- The outlet of a vacuum pump: it joins the pump's base to the hose of a backing pump.
- Datum: flat face on the base, z = 0, on the axis of the outlet bore; z runs outward, y up.
- Base: 44 mm bore; round its mouth a seat of 51.6 mm, 2.3 mm deep, for an O-ring of 44 × 3 mm. The seat has no inner wall.
- Threads in the base: four M6 at x = ±40, y = ±34.
- The flat is 94.9 mm wide, and runs from y = −48 to 52.
- Outer end: DN 40 KF to ISO 2861, rim 55 × 3 mm, recess 41.2 × 2.5 mm, back of the rim at 15°. A clamp must go round it.
- Load: 1 bar outside, vacuum inside, and the pull of a hose.
- Make 400 a year.

Nearly every surface here is round about one axis, so I turn the port from 6061-T6 and then mill the plate's outline.

- A 43.8 mm pilot, 5 mm long, enters the base. It centres the port and forms the missing inner wall of the O-ring's seat, so vacuum cannot draw the ring in. The flat plate squeezes the ring from 3 to 2.3 mm, or 23%.
- The plate is 94 × 84 × 6 mm, inside the flat, with four 6.6 mm holes.
- The bore is 39 mm right through, for low resistance.
- The tube behind the KF rim is 44.5 mm outside, a 2.75 mm wall. It widens to 54 mm at the plate, where a pulling hose bends it most.
- At 36 mm long, it keeps the clamp off the screw heads.
- Edges that a hand meets are broken 0.3 mm.

CAD program (FreeCAD, mm):

```python
"""Foreline port."""

import math
import FreeCAD as App
import Part
from FreeCAD import Vector


def grid(xs, ys):
    return [(x, y) for x in xs for y in ys]


BREAK = 0.3  # the chamfer on the cut edges that a hand meets
PORT_W, PORT_H, PORT_T, PORT_CORNER, PORT_L, PORT_FOOT_R, PORT_FOOT_H = 94, 84, 6, 3, 36, 27, 12
KF_R, KF_T, KF_TUBE_R, KF_RECESS_R, KF_RECESS_H, KF_BORE_R, KF_TAPER = 27.5, 3, 22.25, 20.6, 2.5, 19.5, 15  # DN 40 KF, ISO 2861
PORT_PILOT_R, PORT_PILOT_H = 22, 5
PORT_BLANK_R = 63
PORT_OUT = [(PORT_PILOT_R - 0.1, -PORT_PILOT_H), (PORT_PILOT_R - 0.1, 0), (PORT_BLANK_R, 0), (PORT_BLANK_R, PORT_T), (PORT_FOOT_R, PORT_T), (KF_TUBE_R, PORT_T + PORT_FOOT_H),
            *((r, PORT_L - KF_T - (KF_R - r) * math.tan(math.radians(KF_TAPER))) for r in (KF_TUBE_R, KF_R - BREAK)),
            (KF_R, PORT_L - KF_T + BREAK), (KF_R, PORT_L - BREAK), (KF_R - BREAK, PORT_L)]
PORT_IN = [(KF_BORE_R, -PORT_PILOT_H), (KF_BORE_R, PORT_L - KF_RECESS_H - BREAK), (KF_BORE_R + BREAK, PORT_L - KF_RECESS_H),
           (KF_RECESS_R, PORT_L - KF_RECESS_H), (KF_RECESS_R, PORT_L - BREAK), (KF_RECESS_R + BREAK, PORT_L)]
PORT_HOLES, PORT_HOLE_D = grid((-40, 40), (-34, 34)), 6.6


def turn(outside, inside):
    """Revolves the section between two rising profiles of (r, z)."""
    points = [Vector(r, 0, z) for r, z in outside + inside[::-1]]
    section = Part.Face(Part.makePolygon(points + points[:1]))
    return section.revolve(Vector(0, 0, 0), Vector(0, 0, 1), 360)


def port_outline(z):
    x, y, c = PORT_W / 2, PORT_H / 2, PORT_CORNER
    corners = [(x, c - y), (x, y - c), (x - c, y), (c - x, y),
               (-x, y - c), (-x, c - y), (c - x, -y), (x - c, -y)]
    points = [Vector(px, py, z) for px, py in corners]
    return Part.Face(Part.makePolygon(points + points[:1]))


port = turn(PORT_OUT, PORT_IN)
port = port.common(port_outline(-PORT_L).extrude(Vector(0, 0, 3 * PORT_L)))

# the straight edges round the top of the plate
rim = [e for e in port.Edges
       if isinstance(e.Curve, Part.Line) and all(abs(v.Z - PORT_T) < 1e-4 for v in e.Vertexes)]
port = port.makeChamfer(BREAK, rim)

port = port.cut([Part.makeCylinder(PORT_HOLE_D / 2, PORT_T, Vector(x, y, 0)) for x, y in PORT_HOLES])

result = port
Part.show(result)
```
